A thin-walled gear cup drives this shaft with up to 3.5 N m, reversing, and a hub clamped to its lower end hangs 98 N on it and bends it with up to 2.1 N m. From the lower end: the hub's 8 mm bore takes the first 15.5 mm, with a set screw that needs a flat and an M3 screw from below; two bearings, 10 x 19 x 5, lie at 23 to 28 and 31 to 36 mm, held from below by a 0.2 mm shim and a 1 mm circlip; the cup sits at 41 mm, with a 13 mm boss 2 mm thick and a 4 mm bore that must run true within 0.02 mm. M2 screws with 3.8 mm heads and 2 mm pins fasten it on a 9 mm circle. Plan for 1,000 pieces a year.

The cup's thin floor bends if it sits off centre, so concentricity governs. The shaft is turned from 42CrMo4 bar, already hardened and tempered. Its 10 mm journal and the 3.985 mm pilot for the cup are then ground in one holding.

The 8 mm end has a flat 17 mm long, 3.5 mm off the axis, and an M3 thread. Taken as 7.5 mm round, it sees 16 × 3,500 / (π × 7.5³) = 42 MPa in torsion and 32 × 2,100 / (π × 7.5³) = 51 MPa in bending.

The 13 mm head rests on the upper bearing with the hanging load, and its face takes the cup.

Six M2 threads and two pins share the 9 mm circle. Screws every 60 degrees would leave 0.2 mm between pin and screw holes in the cup. So the screws stand in two groups of three, 53 degrees apart. That leaves 0.7 mm, and 0.2 mm between the heads.

The model, in build123d:

```python
"""Output shaft."""

import math
from build123d import *

case_z = 52.5
gear_slip = 0.015
lead_in, edge = 0.4, 0.2  # chamfers
pitch = {2: 0.4, 3: 0.5, 4: 0.7, 5: 0.8}  # ISO metric coarse
dowel_d = 2
dowel_in = 3


def polar(r, angle):
    return r * math.cos(math.radians(angle)), r * math.sin(math.radians(angle))


def circle_of(pcd, count, first=0):
    return [polar(pcd / 2, first + 360 * k / count) for k in range(count)]


def tap_drill_depth(size, depth):
    return depth + 1.5 * pitch[size] + 0.1


shaft_d, shaft_l, shaft_flat, shaft_flat_l = 8, 20, 3.5, 17  # output shaft end with its flat
pilot_h = 2
shaft_z = case_z - pilot_h - shaft_l
end_thread = 7.5
main_bearing = (10, 19, 5)  # 6800 with C3 clearance: bore, outside, width
journal_d, seat_d, main_w = main_bearing
ground_end_d, ground_journal_d = shaft_d - 0.01, journal_d + 0.004  # g6 in the hub's clamp, k5 in the bearings
case_lip = 0.8
spacer_h = 3
shim_t = 0.2
lower_main_z = case_z + case_lip + shim_t
upper_main_z = lower_main_z + main_w + spacer_h
bore_clip_z = upper_main_z + main_w
clip_t = 1
clip_groove = 1.1
shaft_groove_d = 9.6
cup_z, boss_d, boss_h, boss_bore = 71.5, 13, 2, 4
ground_pilot_d = boss_bore - gear_slip  # it centres the cup, and is ground in one holding with the journal
boss_pcd, boss_thread = 9, 3.7
boss_spots = [polar(boss_pcd / 2, middle + a) for middle in (0, 180) for a in (-53, 0, 53)]
boss_dowels = circle_of(boss_pcd, 2, 90)
output_h, output_shoulder = cup_z - shaft_z, bore_clip_z - shaft_z
output_groove = lower_main_z - shim_t - clip_t + clip_groove - shaft_z  # its upper flank; the circlip bears on the lower one


def output_section(stock=0.0):
    """stock: what the three ground diameters have on them before grinding."""
    end, journal, pilot = ground_end_d + stock, ground_journal_d + stock, ground_pilot_d + stock
    return [(0, 0), (end, 0, 0.5 + stock / 2), (end, shaft_l), (journal, shaft_l, lead_in + stock / 2), (journal, output_groove - clip_groove),
            (shaft_groove_d, output_groove - clip_groove), (shaft_groove_d, output_groove), (journal, output_groove), (journal, output_shoulder),
            (boss_d, output_shoulder, 0.3), (boss_d, output_h, edge), (pilot, output_h),
            (pilot, output_h + boss_h, 0.3 + stock / 2), (0, output_h + boss_h)]


HIGH = (Align.CENTER, Align.CENTER, Align.MAX)


def corners(section):
    """A section as (radius, z) points, with its chamfers cut."""
    points = [Vector(c[0] / 2, c[1]) for c in section]
    out = []
    for k, corner in enumerate(section):
        size = corner[2] if len(corner) > 2 else 0
        neighbours = (points[k - 1], points[(k + 1) % len(points)])
        out += [points[k] + (p - points[k]).normalized() * size for p in neighbours] if size else [points[k]]
    return [(p.X, p.Y) for p in out]


def half_section(section):
    with BuildSketch(Plane.XZ) as sketch:
        Polygon(*corners(section), align=None)
    return sketch.sketch


def on_top(spots, z):
    return [Location((x, y, z)) for x, y in spots]


def beneath(spots, z):
    return [Location((x, y, z), (180, 0, 0)) for x, y in spots]


def holes(places, d, depth):
    with Locations(*places):
        Cylinder(d / 2, depth, align=HIGH, mode=Mode.SUBTRACT)


def tapped(places, size, depth):
    holes(places, size, depth)
    holes(places, size - pitch[size], tap_drill_depth(size, depth))


with BuildPart() as part:
    revolve(half_section(output_section()), Axis.Z)
    with Locations((shaft_flat, 0, 0)):
        Box(shaft_d, shaft_d, shaft_flat_l, align=(Align.MIN, Align.CENTER, Align.MIN), mode=Mode.SUBTRACT)
    tapped(beneath([(0, 0)], 0), 3, end_thread)
    tapped(on_top(boss_spots, output_h), 2, boss_thread)
    holes(on_top(boss_dowels, output_h), dowel_d, dowel_in + 0.5)

result = part.part
```
